The right arm of a robot figure is a hollow shell with 3 mm walls, and this piece joins it to the frame and closes the space toward the curved body, which it must follow. Measured from the robot's centre plane and the floor, the arm's shell begins at a plane through 234 mm out and 588 mm up that leans outward 15 degrees; a 68 mm wide, 6 mm thick steel bracket offers its outer face at 209 mm, with M6 screws 24 mm to each side, 26 and 66 mm below the neck plane; and that plane, 725 mm up and falling 5.5 degrees to the rear, is the upper limit. Someone may pull the arm's tip, 364 mm up, outward with 150 N, which puts about 520 N on each lower screw, and 60 pieces are needed a year.

One side fits a doubly curved body, the other a slanted arm opening, and inside are screw seats. That shape suits sintered nylon, which needs no tool at 60 a year and can be sanded and painted with the arm.

The outer walls are 2.5 mm and the side on the body is 3. A lip runs 10 mm into the arm, 3.6 mm under its surface, so that the 3 mm shell slides over it with room for adhesive.

The screws land on four bosses, 16 across and 18 long, with 8 mm holes for heat-set M6 inserts 12.7 long. 520 N over an insert's circumference is 520/(π x 8 x 12.7) = 1.6 MPa, so the nylon holds. Two upright 6 mm ribs run through the bosses and spread their pull into the walls. The bosses follow the neck's slope, so the lower ones sit 6 mm forward of the ribs' middles; about 190 mm² still joins each to its rib, and 520/190 = 2.7 MPa is little for the nylon. The pocket for the bracket has 1 mm of play.

CAD program (build123d, mm):

```python
"""Right shoulder."""

import math
from functools import cache
from build123d import *

WALL = 3
GLUE = 0.1
FILL = 0.6
SKIRT_R = 301
DECK_Z = 210
SEAM_Y = -18  # the upright plane through legs, body and arms
SEAM_SHIFT = 6  # each half ends this far short of its widest line, for draft
TORSO_ROWS = [  # z, half width, depth of the front, depth of the back, fullness
    (210, 154, 90, 90, 0.2), (290, 197, 150, 138, 0.07), (400, 222, 196, 174, 0),
    (500, 222, 200, 177, 0), (620, 206, 173, 153, 0), (740, 183, 127, 104, 0)]
ARM_TIP_Z, ARM_TOP_Z, ARM_LEAN = 364, 745, 0.22
ARM_ROWS = [  # root of the share of the height, inner x, outer x, half depth
    (0, 292, 292, 0), (0.25, 246, 349, 84), (0.5, 243, 384, 120), (0.7, 235, 370, 118), (0.87, 201, 313, 89), (1, 130, 222, 48)]
SHOULDER = Location((234, 0, 588), (0, 15, 0))  # the shoulder seam is the YZ plane of this frame
HEAD_TILT = 7
HEAD = Location((0, -226, 967), (-HEAD_TILT, 0, 0))  # origin in the middle of the glass, y into the head
HEAD_H = 440
HEAD_SEAM = 28
HEAD_DRAFT = 1.5
INSERTS = {4: (5.6, 4.7), 6: (8, 12.7)}  # heat-set inserts: hole, length
SOLE_WALL = 2.5
BAR_T = 6
BAR_HALF = 160
ARM_SEAT_X = 209
ARM_BRACKET_W = 68
ARM_LEG = 76
ARM_PLAY = 1
ARM_SCREW_Y = 24
ARM_SCREW_DROP = (26, 66)
ARM_BOSS = 16
ARM_BOSS_L = 18
ARM_RIB, ARM_RIB_Z = 6, 635


def sin(a):
    return math.sin(math.radians(a))


def cos(a):
    return math.cos(math.radians(a))


def tan(a):
    return math.tan(math.radians(a))


def steps(first, last, count):
    return [first + (last - first) * k / (count - 1) for k in range(count)]


def through(rows, s):
    """The sizes at s, on the smooth curve through the rows."""
    weights = [math.prod((s - o[0]) / (r[0] - o[0]) for o in rows if o is not r) for r in rows]
    return [sum(w * r[k] for w, r in zip(weights, rows)) for k in range(1, len(rows[0]))]


def under(skin, t, z, depth):
    """The point that lies depth under a skin, square to it."""
    normal = (skin(t + 0.01, z) - skin(t - 0.01, z)).cross(skin(t, z + 0.01) - skin(t, z - 0.01)).normalized()
    return skin(t, z) + normal * depth


def section_of(skin, z, depth, flat=False):
    """A closed section of a skin; it starts behind the seam."""
    points = [under(skin, t, z, depth) for t in range(-90, 270, 15)]
    if flat:
        points = [Vector(p.X, p.Y, z) for p in points]
    return Wire([Edge.make_spline(points, periodic=True, parameters=list(range(len(points) + 1)))])


def block(x0, x1, y0, y1, z0, z1):
    return Solid.make_box(x1 - x0, y1 - y0, z1 - z0, Plane((x0, y0, z0)))


def rods(places, d, z0, z1, mode=Mode.ADD):
    add([Solid.make_cylinder(d / 2, z1 - z0, Plane.XY.offset(z0)).moved(p) for p in places], mode=mode)


FLOOR = HEAD * Location((0, HEAD_SEAM, -HEAD_H / 2), (HEAD_DRAFT, 0, 0))  # underside of the head, z into it
NECK_SLOPE = HEAD_TILT - HEAD_DRAFT
NECK_Z = FLOOR.position.Z - (SEAM_Y - FLOOR.position.Y) * tan(NECK_SLOPE)
NECK = Location((0, 0, NECK_Z), (-NECK_SLOPE, 0, 0))  # the same plane, over the seam
NECK_GAP = 0.8
FRONT, BACK = 1, 2
SIDEWAYS = Rot(0, 90, 0)  # z to the left


def torso_skin(side):
    """The front or the back of the body, both drawn toward -y. t runs from the side (0) over the middle (90)."""
    def skin(t, z):
        sizes = through(TORSO_ROWS, z)
        a, b, full = sizes[0], sizes[side] + SEAM_SHIFT, sizes[3]
        return Vector(a * cos(t) * (1 + full * sin(t) ** 2), SEAM_SHIFT - b * sin(t) * (1 + full * cos(t) ** 2), z)
    return skin


def arm_skin(t, z):
    """The front of the left arm."""
    inner, outer, depth = through(ARM_ROWS, math.sqrt((z - ARM_TIP_Z) / (ARM_TOP_Z - ARM_TIP_Z)))
    return Vector((outer + inner) / 2 + (outer - inner) / 2 * (cos(t) - ARM_LEAN * sin(t) ** 2), SEAM_SHIFT - depth * sin(t), z)


@cache
def egg(side, depth, short=0):
    """Half of the body's envelope, depth under its skin. It runs on past the soles and the neck."""
    heights = steps(DECK_Z - 35, ARM_TOP_Z + 35, 23)
    whole = Solid.make_loft([section_of(torso_skin(side), z, depth, z in (heights[0], heights[-1])) for z in heights])
    return whole.split(Plane.XZ.offset(short), Keep.TOP)


@cache
def arm_body(depth, short=0):
    """The front half of the left arm, depth under its skin."""
    heights = [ARM_TIP_Z + (ARM_TOP_Z - ARM_TIP_Z) * s * s for s in steps(0.02, 1, 26)]
    tip = Vertex(ARM_ROWS[0][1], SEAM_SHIFT, ARM_TIP_Z + depth)
    whole = Solid.make_loft([tip, *(section_of(arm_skin, z, depth, z == heights[-1]) for z in heights)])
    return whole.split(Plane.XZ.offset(short), Keep.TOP)


def neck_plane(side, below=0):
    return Plane((0, 0, NECK_Z - NECK_GAP - below), x_dir=(1, 0, 0), z_dir=(0, sin(NECK_SLOPE) * (1 if side == FRONT else -1), cos(NECK_SLOPE)))


def both_halves(half):
    return half(FRONT).fuse(half(BACK).mirror(Plane.XZ))


ARM_SEAT = [Location((ARM_SEAT_X, s * ARM_SCREW_Y, -drop), (0, -90, 0)) for drop in ARM_SCREW_DROP for s in (1, -1)]  # in the plane of the neck; z points inward


@cache
def make_shoulder():
    """The left arm inward of the shoulder seam. It lies on the body, two ribs take its bracket, and its lip is bonded into the arm's shells."""
    seam = Plane(SHOULDER * SIDEWAYS)

    def half(side):
        with BuildPart() as room:
            add(arm_body(SOLE_WALL))
            split(bisect_by=seam.offset(-4), keep=Keep.BOTTOM)
            add(arm_body(WALL + FILL + SOLE_WALL))
            add(egg(side, -GLUE - WALL), mode=Mode.SUBTRACT)
            split(bisect_by=neck_plane(side, SOLE_WALL), keep=Keep.BOTTOM)
            add(block(0, SKIRT_R, -ARM_SCREW_Y - ARM_RIB / 2, -ARM_SCREW_Y + ARM_RIB / 2, ARM_RIB_Z, ARM_TOP_Z), mode=Mode.SUBTRACT)
        with BuildPart() as part:
            add(arm_body(0))
            split(bisect_by=seam, keep=Keep.BOTTOM)
            add(arm_body(WALL + FILL).split(seam.offset(10), Keep.BOTTOM))
            add(egg(side, -GLUE), mode=Mode.SUBTRACT)
            split(bisect_by=neck_plane(side), keep=Keep.BOTTOM)
            add(room.part, mode=Mode.SUBTRACT)
        return part.part

    hole, length = INSERTS[6]
    wide, bosses = ARM_BRACKET_W / 2 + ARM_PLAY, [NECK * p for p in ARM_SEAT]
    with BuildPart() as shoulder:
        add(both_halves(half))
        add(block(BAR_HALF, ARM_SEAT_X, -wide, wide, -ARM_LEG - ARM_PLAY, ARM_PLAY - BAR_T).moved(NECK), mode=Mode.SUBTRACT)
        rods(bosses, ARM_BOSS, -ARM_BOSS_L, 0)
        rods(bosses, hole, -length - 2, 0, Mode.SUBTRACT)
    return shoulder.part


part = make_shoulder()
about = Plane.YZ

with BuildPart() as twin:
    add(part)
    mirror(about=about, mode=Mode.REPLACE)

result = twin.part
```
